- Lowest floor of an indoor delivery robot; running gear and frame stand on it. 2,000 a year.
- Datum: centre of the round base, x sideways, y rearward. Top face 40 mm above the floor.
- Shell around it: inside radius 249.4 mm. It needs backing against kicks.
- Drive wheels, 165 mm diameter x 45 wide, pass through at x ±195, y 0. Each motor must drop out downward after shifting sideways up to 7.5 mm; its 48 mm flange is on the inboard side, reaching in to x ±157.
- Castors swivel at (±118, -156) and (±90, 178), sweeping 49 mm radius. A roller fork 37 mm wide hangs at (0, -216).
- Castor blocks, 20 x 60 mm, stand at (±52, -156) and (±24, 166); a suspension beam 20 mm wide lies along y -90.
- Posts with 9 mm spigots: (±185, ±122), (±115, -68), (±143, 46). Wheel guards are held at (±195, ±102), the shell's lower corners at (±238, -18), a rear bracket at (±30, 210).
- Load: 90 kg in all, about 590 N of it through the castors.

The plate is a flat disc with openings between fixed points, so I cut it by laser from 4.76 mm S355, tap it in a jig and zinc-plate it. Nothing is bent.

The disc is 497 mm across. That leaves 0.9 mm to the shell, which comes to rest on the rim when kicked.

Each wheel opening is 60 x 171 mm: the tyre plus 7.5 mm a side for the sideways shift. A bay 54 mm wide on its inboard side lets the 48 mm flange down. Outboard, the strip narrows to 11 mm at the opening's corners; it carries a lower corner of the shell and backs the shell against kicks from the side. Taken as a beam 171 mm long, built in at both ends, it sees 1000 x 171 / 8 = 21,400 N mm from a kick of 1000 N at its middle. That is about 220 MPa in the 11 mm necks, against a yield strength of 355 MPa.

Castor notches have a 53 mm radius, 4 mm more than the sweep, and run out through the rim. The roller's notch is 44 mm wide.

Spigots get 9.2 mm holes and the 5 mm locating pins of blocks and beam 5.2 mm, so parts drop into place before their screws go in. Wheel guards and shell tabs screw into M4 threads in the plate itself, nearly seven pitches deep, which saves loose nuts underneath.

CAD program (build123d, mm):

```python
"""Bottom plate."""

import math
from build123d import *

CLEAR = {2.9: 3.2, 3: 3.4, 3.5: 4.0, 4: 4.5, 4.2: 4.8, 5: 5.5, 6: 6.6}  # clearance holes
SHELL_HOLE = 5.2
SIDES = (1, -1)  # the robot's left, then its right
SKIRT_TAB = (238, -18)
WHEEL_D, WHEEL_W, WHEEL_X = 165, 45, 195
PIVOT_Y = -90
BEAM_BOLTS = (-110, -50, 50, 110)
BEAM_PINS = (-80, 80)
CARRIER_T = 28
ROD_X = 143
ROD_Y = 46
GUARD_SCREW_Y = 102
WHEEL_SHIFT, FLANGE_WAY = 7.5, 54  # room to draw a motor off its pilot and lower it through the bottom plate
CASTOR_D = 50
CASTOR_TRAIL = 23
FRONT_CASTOR = (118, -156)
REAR_CASTOR = (90, 178)  # as far back as it can swing inside the shell
ROLLER_Y = -216
BLOCK_IN = 66
BLOCK_HOLES = 44
BLOCK_PINS = 18
REAR_BLOCK_AHEAD = 12  # the rear blocks stand ahead of their castors, clear of the rear bracket
PLATE = 4.76
PLATE_R = 248.5
SPIGOT_D = 9
LOCATING_PLAY = 0.2
LOWER_POSTS = [(s * x, y) for s in SIDES for x, y in ((185, 122), (185, -122), (115, -68))]
REAR_BRACKET_SCREWS = ((30, 210), (-30, 210))
SPRING_PIN_D = 5


def holes(diameter, spots):
    """A sketch of round holes."""
    with BuildSketch() as pattern:
        with Locations(list(spots)):
            Circle(diameter / 2)
    return pattern.sketch


def corners_of(across, along, centre=(0, 0)):
    return [(centre[0] + s * across / 2, centre[1] + t * along / 2) for s in SIDES for t in SIDES]


SKIRT_TABS = [(s * SKIRT_TAB[0], SKIRT_TAB[1]) for s in SIDES]
RODS = [(s * ROD_X, ROD_Y) for s in SIDES]
BEAM_SCREWS = [(x, PIVOT_Y) for x in BEAM_BOLTS]
CASTORS = [(s * x, y) for x, y in (FRONT_CASTOR, REAR_CASTOR) for s in SIDES]
BLOCKS = [(x - math.copysign(BLOCK_IN, x), y - REAR_BLOCK_AHEAD if y > 0 else y) for x, y in CASTORS]
BLOCK_BOLTS = [(x, y + t * BLOCK_HOLES / 2) for x, y in BLOCKS for t in SIDES]
FLOOR_PINS = [(x, y + t * BLOCK_PINS / 2) for x, y in BLOCKS for t in SIDES] + [(x, PIVOT_Y) for x in BEAM_PINS]
GUARD_SCREWS = corners_of(2 * WHEEL_X, 2 * GUARD_SCREW_Y)
FLOOR_TAPS = {4: GUARD_SCREWS + SKIRT_TABS}


def tapped(taps):
    return [holes(size, spots) for size, spots in taps.items()]


swing = CASTOR_TRAIL + CASTOR_D / 2 + 5
with BuildPart() as plate:
    with BuildSketch():
        Circle(PLATE_R)
        for x, y in CASTORS:
            SlotCenterPoint((1.2 * x, 1.2 * y), (x, y), 2 * swing, mode=Mode.SUBTRACT)
        with Locations((0, -PLATE_R)):
            RectangleRounded(44, 2 * (PLATE_R + ROLLER_Y + 24), 8, mode=Mode.SUBTRACT)
        fillet([corner for corner in vertices() if abs(math.hypot(corner.X, corner.Y) - PLATE_R) < 0.01 and abs(corner.Y) > 1], 6)
        with GridLocations(2 * WHEEL_X, 0, 2, 1):
            RectangleRounded(WHEEL_W + 2 * WHEEL_SHIFT, WHEEL_D + 6, 12, mode=Mode.SUBTRACT)
        with GridLocations(2 * ROD_X + CARRIER_T + 16, 0, 2, 1):
            RectangleRounded(20, FLANGE_WAY, 6, mode=Mode.SUBTRACT)
        add([holes(SPIGOT_D + LOCATING_PLAY, RODS + LOWER_POSTS), holes(SPRING_PIN_D + LOCATING_PLAY, FLOOR_PINS)], mode=Mode.SUBTRACT)
        add([holes(CLEAR[6], BEAM_SCREWS), holes(CLEAR[5], BLOCK_BOLTS), holes(SHELL_HOLE, REAR_BRACKET_SCREWS), *tapped(FLOOR_TAPS)], mode=Mode.SUBTRACT)
    extrude(amount=PLATE)

result = plate.part
```
